Six track wheels on each mower turn on fixed axles in mud and wet grass, and each needs a hub between its disc and its bearings, 3,600 a year. From the hub's middle, the 12 mm thick disc sits centred and has a 52.2 mm bore; two sealed ball bearings, 17 × 40 × 12 mm, lie either side with 18 mm between them, their inner rings already spaced by the axle, and 40 mm bore circlips are available to hold the outer rings. The hub turns at up to about 200 rpm between two walls 58 mm apart, and one wheel may have to carry the whole machine, 1,400 N.

Here the outer rings turn with the load standing still, so they must not creep in their seats. I bore the hub to 39.98 mm for a light press fit. The bore runs straight through, which lets both seats be cut in one setting and stay in line. A circlip groove of 42.5 × 1.85 mm outside each bearing stops it moving out; the axle's spacer keeps the pair apart, so no inner shoulder is needed.

The body is turned from S235, which welds well to the disc. It is 52 mm in diameter for the disc, with a step to 54 mm that stops the disc exactly at mid-length. The wall is 6 mm, and 4.75 mm at the outer groove. At 54 mm long the hub leaves 2 mm to each side wall.

Welding pulls a bore out of round, so the seats are finished after the disc is on. Zinc covers the rest.

The part in CadQuery (millimetres):

```python
"""Wheel hub."""

import cadquery as cq

LEAD_IN = 0.5
DISC_T = 12
HUB_D = 52
HUB_SHOULDER_D = 54
HUB_L = 54
BEARING_D = 40
BEARING_W = 12
HUB_SEAT_D = BEARING_D - 0.02
BEARING_GAP = 18
CIRCLIP_GROOVE_D = 42.5
CIRCLIP_GROOVE_W = 1.85


def turned(*profile):
    """A body of revolution about z from its half section (r, z)."""
    return cq.Workplane("XZ").polyline(profile).close().revolve(360, (0, 0), (0, 1))


def make_wheel_hub():
    end, bore, groove, c = HUB_L / 2, HUB_SEAT_D / 2, BEARING_GAP / 2 + BEARING_W, LEAD_IN
    inside = [
        (bore + c, end),
        (bore, end - c),
        (bore, groove + CIRCLIP_GROOVE_W),
        (CIRCLIP_GROOVE_D / 2, groove + CIRCLIP_GROOVE_W),
        (CIRCLIP_GROOVE_D / 2, groove),
        (bore, groove),
    ]
    outside = [
        (HUB_SHOULDER_D / 2 - c, -end),
        (HUB_SHOULDER_D / 2, c - end),
        (HUB_SHOULDER_D / 2, -DISC_T / 2),
        (HUB_D / 2, -DISC_T / 2),
        (HUB_D / 2, end - c),
        (HUB_D / 2 - c, end),
    ]
    return turned(*inside, *[(a, -b) for a, b in reversed(inside)], *outside)


result = make_wheel_hub()
```
